- Needed: 2,400 a year, 40 in each induction furnace.
- Each one ties a turn of the water-cooled coil to an upright insulating post. Four posts hold the ten turns at their pitch and carry the coil, about 30 kg, clear of the hearth.
- The coil is copper tube, 30 mm high and 20 mm deep, with a 3 mm wall. Its outside radius is 210 mm, and the turns are 38 mm apart. Nothing may pierce the wall, which is tested with water at 9 bar.
- Measured outward from the coil's outside, the post begins at 5 mm and ends at 25 mm. It has a 9 mm hole for each turn.
- A brass M8 flange nut, 8 mm high, tightens on the post's outer face.
- The part sits in the coil's field at about 10 kHz, and is at the coil's voltage, up to 900 V.

The stud must hold on to a thin water-filled tube without going through it, so I braze it on. Brass brazes well to copper, and it isn't magnetic, so it heats less than steel in the coil's field. C360 also turns and threads cleanly from bar.

The foot is 20 mm across and 5 mm thick, which fills the space between coil and post. It gives the braze 284 mm², against 50 mm² for a bare 8 mm shank. On its other side it spreads the nut's pull over the post round the 9 mm hole. It stays within the tube's 30 mm height, so feet on neighbouring turns are 18 mm apart.

The shank is 30 mm long: 20 mm for the post, 8 mm for the nut and 2 mm to spare. The M8 thread covers the outer 16 mm and so begins 6 mm inside the post, which lets the nut pull up tight. The coil's weight is only about 7 N a stud.

The part in FreeCAD (millimetres):

```python
"""Coil stud. Its broad foot is brazed to a turn of the coil, and spreads the nut's pull over the post.

z = 0 is the foot's face on the post, 5 mm outside the coil. The foot rises to the coil at z = 5, and the shank points outward, along -z.
"""

import FreeCAD as App
import Part
from FreeCAD import Vector

STUD_D = 8
STUD_L = 30
STUD_FOOT = (20, 5)


def turned(profile):
    """Revolves corners (radius, z) about z."""
    points = [Vector(x, 0, z) for x, z in profile]
    face = Part.Face(Part.makePolygon(points + points[:1]))
    return face.revolve(Vector(0, 0, 0), Vector(0, 0, 1), 360)


r, (foot, high) = STUD_D / 2, STUD_FOOT
result = turned([(0, -STUD_L), (r - 0.8, -STUD_L), (r, 0.8 - STUD_L), (r, 0), (foot / 2, 0), (foot / 2, high - 0.5), (foot / 2 - 0.5, high), (0, high)])
Part.show(result)
```
